- Joins hose, lance and shut-off valve in a hand-held water gun: 345 bar, 520 bar proof, 150 °C.
- Datum: where valve and inlet axes cross; y runs back along the valve.
- Inlet tube: square to the valve; mouth 34 mm out; 1/2-28 thread, then a 10.95 mm spigot, tip 20 mm deep.
- Outlet: axis crosses at y -13 and leaves opposite the inlet, 33° from the nose; mouth 41.5 mm out; M14 x 1, same spigot and depth.
- Seat: 10.95 x 4.5 mm, rear face at y -5, pushed noseward with 3.3 kN.
- Plug: head on y 25.5, M16 x 1, 13.95 mm sealing land.
- Push pin: 4 mm head, 2.95 mm stem leaving at the nose; must not blow out.
- Pin seal: O-ring 2.84 x 2.62, then a 1.2 mm PTFE backup ring on its nose side; 7/16-28 gland nut, head on y -48.5, 7.45 mm tip to y -32.8.
- Case: 10.3 mm collars at y -25, from 9.6 mm each side of the mid-plane; 1 kN along y.
- 50,000 a year.

Both water ways and the pin lie in one plane, which suits a hot forging in CW617N brass: the arms sit in the parting plane and only bores, end faces and trunnions are cut.

The 14 mm chamber sets the wall. The barrel is 21 mm but swells to 25 mm where the inlet breaks in, which brings hoop stress at 345 bar from 90 down to 66 MPa. The edge of that drilling still peaks around three times higher and will take a small local set in the proof test.

Bores step down from each end. The seat rests on the shoulder between its 11 mm pocket and the 8.5 mm throat. The throat's floor has only a 3.2 mm hole, so the pin's head can't follow its stem out. Each O-ring bore starts with a 30° lead-in.

A 10 mm trunnion is milled on each side. The pair carries the 1 kN into the case and locates the forging for boring.

The model, in FreeCAD:

```python
"""Valve body."""

import FreeCAD as App
import Part
from FreeCAD import Vector
from math import cos, radians, sin, sqrt, tan

TUBE = 12.7
TUBE_PITCH = 0.907
SPIGOT = 11
TAPPED, CORED, DRILLED = 13, 14.5, 21  # depths of a socket's thread, core hole and sealing bore
HALF = 18.5
RAKE = 33
CROSS = -13
BODY_NOSE, BODY_END, BARREL, NECK, BRANCH = -48.5, 25.5, 21, 15.5, 13
BELLY = 25
BELLY_SHAPE = [(NECK, -17), (18.5, -13.5), (BELLY, -10.5), (BELLY, 10.5), (BARREL, 14)]  # diameter, place along the valve
INLET_BOSS, INLET_FACE, OUTLET_BOSS, OUTLET_FACE = 17.5, 34, 18.5, 41.5
BODY_WEB, WEB_HALF = [(0, -20), (0, -46), (16, -44)], 3  # fills the crotch between nose and outlet branch
TRUNNION, TRUNNION_AT, TRUNNION_FROM, TRUNNION_HIGH = 10, -25, 9.5, 14  # one milled on each side: the shells hold the body by them
TRUNNION_BOSS = [(0, 0), (15, 0), (14.2, 6.5), (12, 9), (11.5, 13), (9.3, TRUNNION_HIGH), (0, TRUNNION_HIGH)]  # as forged: diameter, height
PLUG_THREAD = 16
PLUG_PITCH = 1
PLUG_THREAD_FROM = 12.8
CHAMBER = 14
SEAT_OD = 11
SEAT_FACE = -5
SEAT_THICK = 4.5
THROAT, THROAT_FLOOR, STEM_HOLE = 8.5, -21, 3.2  # the outlet bore leaves through the throat's corner, so no feather edge stands between them
GLAND = 7.5
GLAND_FLOOR = -28
GLAND_MOUTH = -36
NUT_THREAD = 11.11
NUT_PITCH = 0.907
INLET_BORE = 7
OUTLET_BORE = 5
LEAD_IN = 0.4
OUTLET_THREAD = 14
OUTLET_PITCH = 1

ORIGIN = Vector(0, 0, 0)
X, Y, Z = Vector(1, 0, 0), Vector(0, 1, 0), Vector(0, 0, 1)

# origin, x and y of each plane: y along each bore of the body, pointing out of it
ON_VALVE = (ORIGIN, X, Y)
ON_NOSE = (ORIGIN, X, Vector(0, -1, 0))
ON_INLET = (ORIGIN, Z, Vector(-1, 0, 0))
ON_OUTLET = (Vector(0, CROSS, 0), Vector(cos(radians(RAKE)), sin(radians(RAKE)), 0),
             Vector(sin(radians(RAKE)), -cos(radians(RAKE)), 0))
ON_TRUNNION = (Vector(0, TRUNNION_AT, 0), X, Z)


def turned(plane, *points):
    """A round piece about the plane's y axis, from (diameter, y) points."""
    origin, across, along = plane
    outline = [origin + across * (d / 2) + along * y for d, y in points]
    return Part.Face(Part.makePolygon(outline + outline[:1])).revolve(origin, along, 360)


def both_sides(shape):
    """The shape and its mirror image in the XY plane, as one."""
    return shape.fuse(shape.mirror(ORIGIN, Z)).removeSplitter()


def drafted_triangle(points, height, taper):
    """A triangle raised from the XY plane, its sides leaning in by the taper."""
    a, b, c = base = [Vector(x, y, 0) for x, y in points]
    bc, ca, ab = (c - b).Length, (a - c).Length, (b - a).Length
    around = bc + ca + ab
    centre = (a * bc + b * ca + c * ab) * (1 / around)  # of the inscribed circle
    radius = (b - a).cross(c - a).Length / around
    scale = 1 - height * tan(radians(taper)) / radius
    top = [centre + (p - centre) * scale + Z * height for p in base]
    outlines = [base[::-1], top]
    for i in range(3):
        j = (i + 1) % 3
        outlines.append([base[i], base[j], top[j], top[i]])
    faces = [Part.Face(Part.makePolygon(outline + outline[:1])) for outline in outlines]
    return Part.makeSolid(Part.makeShell(faces))


def body_forging():
    """Barrel and nose, inlet boss, outlet branch and trunnions."""
    barrel = turned(ON_VALVE, (0, BODY_NOSE), (NECK, BODY_NOSE), *BELLY_SHAPE, (BARREL, BODY_END), (0, BODY_END))
    inlet = turned(ON_INLET, (0, 0), (INLET_BOSS, 0), (INLET_BOSS, INLET_FACE), (0, INLET_FACE))
    outlet = turned(ON_OUTLET, (0, 0), (BRANCH, 0), (BRANCH, 12), (OUTLET_BOSS, 20),
                    (OUTLET_BOSS, OUTLET_FACE), (0, OUTLET_FACE))
    web = both_sides(drafted_triangle(BODY_WEB, WEB_HALF, 5))
    trunnions = both_sides(turned(ON_TRUNNION, *TRUNNION_BOSS))
    body = barrel.fuse(inlet).removeSplitter()
    joint = [edge for edge in body.Edges if isinstance(edge.Curve, Part.BSplineCurve)]
    body = body.makeFillet(1.5, joint)
    for piece in (outlet, web, trunnions):
        body = body.fuse(piece).removeSplitter()
    return body


def socket(d, pitch, *water_way):
    """Thread, core hole and sealing bore for a spigot, as (diameter, depth) steps; and the mouth of the sealing bore."""
    return [(d, TAPPED), (round(d - pitch, 1), CORED), (SPIGOT, DRILLED), *water_way], [(SPIGOT, CORED)]


PLUG_BORES = [(PLUG_THREAD, PLUG_THREAD_FROM - 1.5), (PLUG_THREAD - PLUG_PITCH, PLUG_THREAD_FROM - 3), (CHAMBER, SEAT_FACE),  # diameter, floor
              (SEAT_OD, SEAT_FACE - SEAT_THICK), (THROAT, THROAT_FLOOR)]
NOSE_BORES = [(NUT_THREAD, GLAND_MOUTH - 1.5), (round(NUT_THREAD - NUT_PITCH, 1), GLAND_MOUTH), (GLAND, GLAND_FLOOR), (STEM_HOLE, THROAT_FLOOR + 1)]
BODY_PORTS = {  # each bore's plane and the place of its end face; its bores as (diameter, depth); the O-ring bores as (diameter, depth of the mouth)
    "inlet": (ON_INLET, INLET_FACE, *socket(TUBE, TUBE_PITCH, (INLET_BORE, INLET_FACE - 4))),
    "outlet": (ON_OUTLET, OUTLET_FACE, *socket(OUTLET_THREAD, OUTLET_PITCH, (OUTLET_BORE, OUTLET_FACE - 1))),
    "plug": (ON_VALVE, BODY_END, [(d, BODY_END - at) for d, at in PLUG_BORES],
             [(CHAMBER, BODY_END - PLUG_BORES[1][1]), (SEAT_OD, BODY_END - SEAT_FACE)]),
    "nose": (ON_NOSE, -BODY_NOSE, [(d, at - BODY_NOSE) for d, at in NOSE_BORES], [(GLAND, GLAND_MOUTH - BODY_NOSE)])}


def stepped_bore(plane, face, steps, mouths):
    """Steps down from the end face, with a 30 degree lead-in at each O-ring's bore."""
    bores = [turned(plane, (0, face - depth), (d, face - depth), (d, face + 1), (0, face + 1)) for d, depth in steps]
    lead = (LEAD_IN + 0.5) * sqrt(3)
    cones = [turned(plane, (0, face - at), (d + 2 * LEAD_IN, face - at), (d - 1, face - at - lead), (0, face - at - lead))
             for d, at in mouths]
    return bores + cones


def make_valve_body():
    foot = Vector(0, TRUNNION_AT, TRUNNION_FROM)
    milled = Part.makeCylinder(NECK / 2, HALF, foot).cut(Part.makeCylinder(TRUNNION / 2, HALF, foot))
    body = body_forging().cut(milled).cut(milled.mirror(ORIGIN, Z))
    for port in BODY_PORTS.values():
        for tool in stepped_bore(*port):
            body = body.cut(tool)
    return body.removeSplitter()


result = make_valve_body()
Part.show(result)
```
